- Link between the third and fourth joints of a 6 kg welding arm.
- Datum: J3 axis (y). J4 runs along x at y 0, 180 above it (z).
- J3 reducer seats at y −121, facing −y: pilot 110, 18 deep, twelve M5 on a 122 circle. It is greased through this link.
- J3 motor, facing +y, seats at y −82 on the same axis: pilot 56, M6 on a 115 circle, flange 130 across corners.
- J4 reducer seats at x 325: pilot 90, 27.5 deep, eight M4 on a 102 circle; a 20 mm torch cable runs along its axis.
- J4 motor at x 272, facing back, at y 55.8: pilot 50, M4 on a 70 circle, flange 80 across corners. It shifts 0.75 each way to tension its belt, whose middle is at x 285.
- Wire drive at x 272: M4, y −38, z 170 and 190.
- Rear cover at x 210: four M3.
- Load: 135 N m static and 500 peak at J3; 45 peak at J4.
- 12 a year.

Two crossed axes, two motors and a belt have to share one light, closed body, and J2 and J3 carry every gram of it. A hollow sand casting in A356 does this with a pattern and cores, which is right for twelve a year.

At J3 a barrel 144 to 147 mm across holds the reducer on one side and the motor on the other. The 20 mm wall between them carries the motor's pilot, takes its M6 threads and closes the grease room. Two threaded ports let grease in and air out.

A hollow neck, with walls of roughly 10 to 16 mm that thicken to 38 mm beside J3's reducer, leads up to the J4 housing, and the J3 motor's cable runs inside it. The J4 housing is open at the back, for its motor and the wire drive, and has a cored slot for the belt. Seats are cast with stock and milled from four sides.

CAD program (FreeCAD, mm):

```python
"""Elbow."""

import math
import FreeCAD as App
import Part
from FreeCAD import Vector

PX = Vector(1, 0, 0)
NX = Vector(-1, 0, 0)
PY = Vector(0, 1, 0)
NY = Vector(0, -1, 0)
NZ = Vector(0, 0, -1)
PITCH = {2.5: 0.45, 3: 0.5, 4: 0.7, 5: 0.8, 6: 1, 8: 1.25, 10: 1.5, 12: 1.75, 16: 2, 20: 2.5}  # ISO 261
TAP_DRILL = {2.5: 2.05, 3: 2.5, 4: 3.3, 5: 4.2, 6: 5, 8: 6.8, 10: 8.5, 12: 10.2, 16: 14, 20: 17.5}
LEAD_IN = 0.5
STOCK = 2
DRAFT = 1.5


def sin(degrees):
    return math.sin(math.radians(degrees))


def cos(degrees):
    return math.cos(math.radians(degrees))


def facing(at, out):
    """The place at a point whose z looks along out."""
    x_dir = PY if out.x else PX
    return App.Placement(Vector(*at), App.Rotation(x_dir, out.cross(x_dir), out, "ZXY"))


def ring(at, out, pcd, count, start=0):
    place = facing(at, out)
    angles = [start + 360 * k / count for k in range(count)]
    return [place.multVec(Vector(pcd / 2 * cos(a), pcd / 2 * sin(a), 0)) for a in angles]


ELBOW_OFFSET = 180
ELBOW_MOTOR = dict(pcd=115, bolt=6, pilot=56)
WRIST_MOTOR = dict(corner=80, flange=6, pcd=70, bolt=4, pilot=50)
J3_GEAR = dict(body=110, back=18, pcd=122, count=12, bolt=5)
J4_GEAR = dict(od=115, body=90, pcd=102, count=8, bolt=4, hollow=41)
BELT_PITCH = 3
BELT_PLANE = 19
MOTOR_PULLEY = 40
J4_BELT = dict(length=270, teeth=(64, MOTOR_PULLEY))
strands = J4_BELT["length"] - BELT_PITCH * sum(J4_BELT["teeth"]) / 2
step_down = BELT_PITCH * (J4_BELT["teeth"][0] - J4_BELT["teeth"][1]) / math.pi
J4_BELT["span"] = (strands + math.sqrt(strands ** 2 - 2 * step_down ** 2)) / 4
SEAT_Y, MOTOR_Y, POCKET_D = -121, -82, 132
BARREL_END = 10
BARREL_RIM = -72
ELBOW_BARREL = 152
NECK_ROWS = [(0, -58, 58, -112, 6, 3), (90, -22, 90, -104, 18, 3), (170, 30, 111, -78, 30, 3), (211, 58, 115, -62, 34, 3), (265, 88, 160, -48, 38, 2.5), (320, 124, 170, -22, 22, 2.2)]
NECK_ROOM = [(45, -24, 54, -62, 3, 3), (90, -10, 78, -66, 9, 3), (170, 40, 101, -62, 21, 3), (211, 68, 106, -50, 24, 3), (237, 85, 124, -36, 22, 2.5), (262, 102, 145, -26, 20, 2.5)]
ROLL_REAR, ROLL_MOTOR_X, ROLL_SEAT, ROLL_NOSE = 210, 272, 325, 338
ROLL_ROWS = [(ROLL_REAR, -63, 63, -62, 106, 2.3), (280, -65, 65, -65, 104, 2.3), (ROLL_NOSE + STOCK, -63, 63, -63, 66, 2)]
ROLL_ROOM = [(ROLL_REAR - 30, -54, 54, -52, 96, 2.3), (ROLL_MOTOR_X - STOCK, -53, 53, -52, 95, 2.3)]
ROLL_COVER_BOLTS = [(-40, 44), (-40, -44), (45, 52), (45, -52)]
PULL_DRIVE = dict(foot=(-46, -24), bolts_y=-38, bolts=20)


def turned(outline):
    """A solid of revolution about z from (radius, z) corners."""
    points = [Vector(r, 0, z) for r, z in outline]
    return Part.Face(Part.makePolygon(points + points[:1])).revolve(Vector(0, 0, 0), Vector(0, 0, 1), 360)


def placed(shape, at, out):
    return shape.transformed(facing(at, out).toMatrix())


def holes(at, out, d, depth, thread):
    """Like tapped holes, by their mouths and the way these face. thread: tapped so deep."""
    r, core = d / 2, TAP_DRILL[d] / 2
    drill = turned([(0, 0), (r, 0), (r, -thread), (core, -thread), (core, -depth), (0, -depth - 0.6 * core)])
    return [placed(drill, p, out) for p in at]


def tapped(at, out, m, thread):
    return holes(at, out, m, thread + 2 * PITCH[m], thread)


def bore(at, out, d, depth, fit=False):
    """A milled round face, pocket or seat, by the middle of its floor. fit: H7 with a lead-in."""
    r = d / 2
    mouth = [(r, depth - LEAD_IN), (r + LEAD_IN, depth)] if fit else [(r, depth)]
    return [placed(turned([(0, 0), (r, 0), *mouth, (0, depth)]), at, out)]


def spline_poles(points, start, end):
    """Poles of the cubic spline through points at parameters 0, 1, 2..., with these end derivatives."""
    first, last = points[0] + start * (1 / 3), points[-1] - end * (1 / 3)
    poles = [p * 6 for p in points[1:-1]]
    poles[0] = poles[0] - first * 1.5
    poles[-1] = poles[-1] - last * 1.5
    diagonal = [3.5] + [4] * (len(poles) - 2) + [3.5]
    for k in range(1, len(poles)):
        poles[k] = poles[k] - poles[k - 1] * (1 / diagonal[k - 1])
        diagonal[k] -= 1 / diagonal[k - 1]
    poles[-1] = poles[-1] * (1 / diagonal[-1])
    for k in range(len(poles) - 2, -1, -1):
        poles[k] = (poles[k] - poles[k + 1]) * (1 / diagonal[k])
    return [points[0], first, *poles, last, points[-1]]


def section(s, u0, u1, y0, y1, n, slope):
    """A link's outline at s: widest on the parting plane, with draft to both sides."""
    u, half, edges = (u0 + u1) / 2, (u1 - u0) / 2, []
    for high in (y1, y0):
        lean = min(slope * abs(high), 0.6 * half)
        fine = []
        for k in range(401):
            t = k * math.pi / 400
            rise = abs(math.sin(t)) ** (2 / n) if 0 < k < 400 else 0
            across = math.copysign(abs(math.cos(t)) ** (2 / n), math.cos(t))
            fine.append(Vector(s, high * rise, u + (half - lean * rise) * across))
        run = [0]
        for a, b in zip(fine, fine[1:]):
            run.append(run[-1] + (b - a).Length)
        points = [fine[0]]
        for k in range(1, 12):
            far = run[-1] * k / 12
            i = sum(length <= far for length in run) - 1
            points.append(fine[i] + (fine[i + 1] - fine[i]) * ((far - run[i]) / (run[i + 1] - run[i])))
        points.append(fine[-1])
        ways = [Vector(0, way * high, -lean).normalize() * (run[-1] / 12) for way in (1, -1)]
        poles = spline_poles(points, *ways)
        if edges:
            poles.reverse()  # the second half runs back to the start
        curve = Part.BSplineCurve()
        curve.buildFromPolesMultsKnots(poles, [4] + [1] * 11 + [4], [float(k) for k in range(13)], False, 3)
        edges.append(curve.toShape())
    return Part.Wire(edges)


def evened(rows):
    """Rows at even steps, on curves through the given ones that never overshoot them."""
    steps = [math.hypot(b[0] - a[0], max(abs(v - u) for u, v in zip(a[1:5], b[1:5]))) for a, b in zip(rows, rows[1:])]
    rates = [[(v - u) / h for u, v in zip(a, b)] for a, b, h in zip(rows, rows[1:], steps)]
    slopes = [rates[0], *([2 * p * q / (p + q) if p * q > 0 else 0 for p, q in zip(a, b)] for a, b in zip(rates, rates[1:])), rates[-1]]
    out, count = [], min(max(round(sum(steps) / 15), 16), 36)
    for i in range(count):
        s, k = i * sum(steps) / (count - 1), 0
        while k < len(steps) - 1 and s > steps[k]:
            s, k = s - steps[k], k + 1
        t, h = s / steps[k], steps[k]
        out.append([(1 + 2 * t) * (1 - t) ** 2 * a + t * (1 - t) ** 2 * h * p + t * t * (3 - 2 * t) * b + t * t * (t - 1) * h * q
                    for a, b, p, q in zip(rows[k], rows[k + 1], slopes[k], slopes[k + 1])])
    return out


def flowing(rows):
    """A smooth link along x through its rows."""
    rows = evened(rows)
    near = [(rows[max(k - 1, 0)], rows[min(k + 1, len(rows) - 1)]) for k in range(len(rows))]
    steep = [min(math.hypot(1, max(abs(b[1] - a[1]), abs(b[2] - a[2])) / (b[0] - a[0])), 4) for a, b in near]
    return Part.makeLoft([section(*r, sin(DRAFT) * s) for r, s in zip(rows, steep)], True, False, False, 8)


def case_threads(g, at, out):
    return tapped(ring(at, out, g["pcd"], g["count"], 180 / g["count"]), out, g["bolt"], 2 * g["bolt"] + 2)


def pulley_r(teeth):
    return teeth * BELT_PITCH / (2 * math.pi) - 0.38


MOTOR_PULLEY_Z = WRIST_MOTOR["flange"] - BELT_PLANE
J4_BELT_X = ROLL_MOTOR_X - MOTOR_PULLEY_Z


def belt_outline(belt, beyond, z):
    """What a belt encloses, grown by beyond; the driven pulley is at the origin and the other on +x."""
    near, far = (pulley_r(teeth) + beyond for teeth in belt["teeth"])
    span = belt["span"]
    lean = math.degrees(math.asin((near - far) / span))
    a, b = Vector(near * sin(lean), near * cos(lean), z), Vector(span + far * sin(lean), far * cos(lean), z)
    c, d = Vector(b.x, -b.y, z), Vector(a.x, -a.y, z)
    return Part.Face(Part.Wire([
        Part.LineSegment(a, b).toShape(),
        Part.Arc(b, Vector(span + far, 0, z), c).toShape(),
        Part.LineSegment(c, d).toShape(),
        Part.Arc(d, Vector(-near, 0, z), a).toShape(),
    ]))


def barrel(x, z, d):
    """J3's barrel before the motor's room is cut: drafted, and widest on y = 0."""
    front, r = SEAT_Y - STOCK, d / 2
    return placed(turned([(0, front), (r - 4, front), (r, 0), (r - 0.4, BARREL_END - 3), (r - 3, BARREL_END), (0, BARREL_END)]), (x, 0, z), PY)


def motor_pocket(x, z):
    floor, r = MOTOR_Y + STOCK, POCKET_D / 2 - STOCK
    return placed(turned([(0, floor), (r - 7, floor), (r - 3, floor + 3), (r, 0), (r - 1.5, 50), (0, 50)]), (x, 0, z), PY)


def motor_threads(m, at, out):
    return tapped(ring(at, out, m["pcd"], 4, 45), out, m["bolt"], 2 * m["bolt"] + 1)


def barrel_cuts(g, x, z, d):
    """Seats of the reducer and the motor, on either side of the barrel's wall."""
    floor = SEAT_Y + g["back"] + 1
    return [bore((x, SEAT_Y, z), NY, d + 4, STOCK), bore((x, floor, z), NY, g["body"], g["back"] + 1, fit=True), case_threads(g, (x, SEAT_Y, z), NY),
            bore((x, MOTOR_Y, z), PY, POCKET_D, BARREL_RIM - MOTOR_Y + 1),
            bore((x, floor - 1, z), PY, ELBOW_MOTOR["pilot"], MOTOR_Y - floor + 1, fit=True)]


def grease_way(at, out, depth):
    return holes([at], out, 6, depth, thread=9)


J3_MOTOR_AT = (0, MOTOR_Y, 0)
ON_J4 = Vector(0, 0, ELBOW_OFFSET)
J4_MOTOR_AT = (ROLL_MOTOR_X, J4_BELT["span"], ELBOW_OFFSET)
ELBOW_GREASE, ELBOW_VENT = grease_way((0, -96, 3 - ELBOW_BARREL / 2), NZ, 48), grease_way((3 - ELBOW_BARREL / 2, -96, 0), NX, 48)
ROLL_COVER_THREADS = tapped([(ROLL_REAR, y, ELBOW_OFFSET + z) for y, z in ROLL_COVER_BOLTS], NX, 3, 9)
PULL_DRIVE_THREADS = tapped([(ROLL_MOTOR_X, PULL_DRIVE["bolts_y"], ELBOW_OFFSET + side * PULL_DRIVE["bolts"] / 2) for side in (-1, 1)], NX, 4, 10)
ELBOW_CUTS = [*barrel_cuts(J3_GEAR, 0, 0, ELBOW_BARREL),
              bore((ROLL_NOSE, 0, ELBOW_OFFSET), PX, 150, STOCK + 1), bore((ROLL_SEAT, 0, ELBOW_OFFSET), PX, J4_GEAR["od"] + 1, ROLL_NOSE - ROLL_SEAT),
              bore((ROLL_SEAT - 29, 0, ELBOW_OFFSET), PX, J4_GEAR["body"], 29, fit=True), bore((ROLL_MOTOR_X + 5.5, 0, ELBOW_OFFSET), PX, 68, 18.5),
              bore((ROLL_MOTOR_X - 3, 0, ELBOW_OFFSET), PX, J4_GEAR["hollow"] + 1, 8.5), case_threads(J4_GEAR, (ROLL_SEAT, 0, ELBOW_OFFSET), PX),
              bore(J4_MOTOR_AT, NX, WRIST_MOTOR["corner"] + 2, ROLL_MOTOR_X - ROLL_REAR + 1),
              bore((ROLL_MOTOR_X + 22.5, J4_BELT["span"], ELBOW_OFFSET), NX, WRIST_MOTOR["pilot"] + 2, 22.5),
              bore((ROLL_MOTOR_X, PULL_DRIVE["foot"][1], ELBOW_OFFSET), NX, 56, 2 * STOCK)]
ELBOW_DRILLED = [motor_threads(ELBOW_MOTOR, J3_MOTOR_AT, PY), motor_threads(WRIST_MOTOR, J4_MOTOR_AT, NX), ELBOW_GREASE, ELBOW_VENT, ROLL_COVER_THREADS, PULL_DRIVE_THREADS]


def elbow_skin():
    skin = barrel(0, 0, ELBOW_BARREL)
    skin = skin.fuse(flowing(NECK_ROWS))
    return skin.fuse(flowing(ROLL_ROWS).translated(ON_J4))


def elbow_room():
    belt_room = belt_outline(J4_BELT, 4, -7.5).extrude(Vector(0, 0, 15))
    room = motor_pocket(0, 0)
    for piece in (
        placed(turned([(0, BARREL_RIM), (82, BARREL_RIM), (90, BARREL_RIM + 8), (92, 0), (90, 55), (0, 55)]), (0, 0, 0), PY),  # the motor stands free
        flowing(NECK_ROOM),
        flowing(ROLL_ROOM).translated(ON_J4),
        placed(turned([(0, -65), (18, -65), (18, -43), (28, -43), (28, -26), (42, -26), (42, 40), (0, 42)]), (ROLL_SEAT, 0, ELBOW_OFFSET), PX),
        placed(belt_room, (J4_BELT_X + 1.5, 0, ELBOW_OFFSET), PX),
    ):
        room = room.fuse(piece)
    return room


elbow = elbow_skin().cut(elbow_room())
for tools in ELBOW_CUTS + ELBOW_DRILLED:
    elbow = elbow.cut(tools)

result = elbow.removeSplitter()
Part.show(result)
```
